We need the piece that joins a drive wheel to its gearbox shaft on an indoor service robot. Measure everything along the shaft from the face of its collar.

The shaft is 14 mm in diameter and ends at 30, with an M5 thread 12.5 deep in its end. A 5 mm wide key lies from 2.5 to 27.5, its top 9 from the axis. The collar is 17 across. The wheel's web is 5 thick with its inner face at 41; it has a 30 mm centre bore and four 6.6 holes on a 44 circle. Up to 8 past the collar, stay within 40 mm diameter, because of the housing and its screws.

Peak torque is 15 N m, in both directions. The floor pushes up with 138 N, or 180 N on a bump, at 26 from the collar. The wheel must come off outward without disturbing the shaft joint. We build 400 a year.

The wheel sits well beyond the shaft's end, so the hub is a sleeve that bridges the distance: 28 mm in diameter and 41 long up to the web. It stands against the collar, and a washer with an M5 screw into the shaft clamps it from outside.

I turn it from C45. The bore is 14.02 for a close sliding fit, and the keyway is broached right through, to 9.3 from the axis. At 15 N m the key pushes with 15,000/8 = 1,900 N on about 2 by 20 mm, or 47 MPa, which this steel takes easily.

A flange of 56 by 7 carries the wheel. Its four holes are tapped M6, so the wheel's screws go in from outside and the hub stays on the shaft. A pilot of 29.96 by 4 centres the web, so the screws needn't. The 28 mm body passes inside the housing with room to spare. The finished hub is blackened against rust.

CAD program (CadQuery, mm):

```python
"""Wheel hub."""

import math
import cadquery as cq

BREAK = 0.5  # lead-in chamfer


def bolt_circle(d, count=4, start=45):
    turns = [math.radians(start + 360 * k / count) for k in range(count)]
    return [(d / 2 * math.cos(turn), d / 2 * math.sin(turn)) for turn in turns]


WHEEL_W = 40
TRACK = 390
WEB_T = 5
OUTPUT_AT = 164
SHAFT_D = 14
SHAFT_COLLAR = (17, 5)
KEY_W = 5
KEYWAY_TO = 9.3
HUB_AT = OUTPUT_AT + SHAFT_COLLAR[1]  # the hub stands against the collar, and the reducer's two output bearings carry the wheel
HUB_D = 28
HUB_FLANGE_D = 56
HUB_FLANGE_T = 7
HUB_PILOT = (30, 4)
WEB_AT = (TRACK + WHEEL_W) / 2 - WEB_T
WHEEL_SCREWS = bolt_circle(44)
FIT = 0.04  # comes off the pilot; half of it is added to the bore

HUB_FACE = WEB_AT - HUB_AT
HUB_END = HUB_FACE + HUB_PILOT[1]

pilot, seat = HUB_PILOT[0] - FIT, SHAFT_D + FIT / 2
keyway = cq.Workplane("XY").box(KEYWAY_TO, KEY_W, HUB_END, centered=(False, True, False))

hub = (
    cq.Workplane("XY")
    .circle(HUB_D / 2)
    .extrude(HUB_FACE - HUB_FLANGE_T)
    .faces(">Z").workplane()
    .circle(HUB_FLANGE_D / 2)
    .extrude(HUB_FLANGE_T)
    .faces(">Z").workplane()
    .pushPoints(WHEEL_SCREWS)
    .hole(6, HUB_FLANGE_T)
    .faces(">Z").workplane(origin=(0, 0, HUB_FACE))
    .circle(pilot / 2)
    .extrude(HUB_PILOT[1])
    .faces(">Z").edges().chamfer(BREAK)
    .faces(">Z").workplane(origin=(0, 0, HUB_END))
    .hole(seat)
    .faces("<Z").edges().chamfer(BREAK)
    .cut(keyway)
)

result = hub
```
